A sliding switch target in the end of a steel jaw is set by a fine screw. Distances run inward from the target's outer end, when that is flush with the jaw.

- The jaw has an M2 thread from 12 to 17.5 mm; from 15.5 mm on, another screw's hole crosses it, 4 mm across and centred at 17.5 mm. The tip may run on into that hole, as the other screw ends 1 mm short of this one.
- The target moves from 0.5 mm further in to 3.5 mm out. The screw must drive it both ways and hold it there while it is unclamped.
- The target is 8 mm long, with a 2.2 mm slot along the screw and a cross slot 1.5 mm wide, centred at 4 mm, with room for 3 mm across.
- The user turns it from the outer end with a 0.9 mm hexagon key.
- Hand torque only; workshop air, no oiling.
- 6,000 pieces a year.

To drive the target both ways, the screw carries a collar 3 mm across and 1.4 mm thick, centred 4 mm from its outer end. It has 0.1 mm of play in the cross slot. One turn moves the target by the M2 pitch, 0.4 mm.

The length of 17.5 mm reaches 5.5 mm past the thread's start when flush, with 3.5 mm of that in unbroken thread. At the farthest setting 2 mm remain, one diameter, which is enough for hand torque.

The outer end stays at 2 mm, so it fits the target's slot, and has a 0.9 mm hexagon socket 1.2 mm deep. Turning so thin a part from 3 mm bar would waste over half of it. At 6,000 a year it is cold headed from 304 stainless wire, with the collar upset and the thread rolled. Stainless needs no plating.

The model, in FreeCAD:

```python
"""Adjusting screw. Its outer end, with the socket, lies at z = 0; inward is -z"""

import math

import FreeCAD as App
import Part
from FreeCAD import Vector

SET_KEY = {2: 0.9, 2.5: 1.3, 3: 1.5, 4: 2, 5: 2.5}
CAM_LENGTH = 8
ADJUSTER_LENGTH = 17.5
ADJUSTER_SOCKET = 1.2
COLLAR_D = 3
COLLAR_THICK = 1.4


def adjuster_head():
    """The adjusting screw's half section from under its collar to its outer end, as (radius, z)."""
    low, high = (-CAM_LENGTH - COLLAR_THICK) / 2, (COLLAR_THICK - CAM_LENGTH) / 2
    return [(2 / 2, low), (COLLAR_D / 2, low), (COLLAR_D / 2, high), (2 / 2, high), (2 / 2, 0)]


def turned(size, length, head):
    """A shank with its chamfered tip, under a head given as a line of (radius, z)."""
    tip = 0.12 * size
    section = [(0, -length), (size / 2 - tip, -length), (size / 2, tip - length), *head, (0, head[-1][1])]
    points = [Vector(r, 0, z) for r, z in section]
    face = Part.Face(Part.makePolygon(points + points[:1]))
    return face.revolve(Vector(0, 0, 0), Vector(0, 0, 1), 360)


profile = turned(2, ADJUSTER_LENGTH, adjuster_head())
key = SET_KEY[2]
key_depth = ADJUSTER_SOCKET

corner_radius = key / 2 / math.cos(math.pi / 6)
corners = [
    Vector(corner_radius * math.cos(i * math.pi / 3), corner_radius * math.sin(i * math.pi / 3), -key_depth)
    for i in range(6)
]
socket = Part.Face(Part.makePolygon(corners + corners[:1])).extrude(Vector(0, 0, key_depth))

result = profile.cut(socket)
Part.show(result)
```
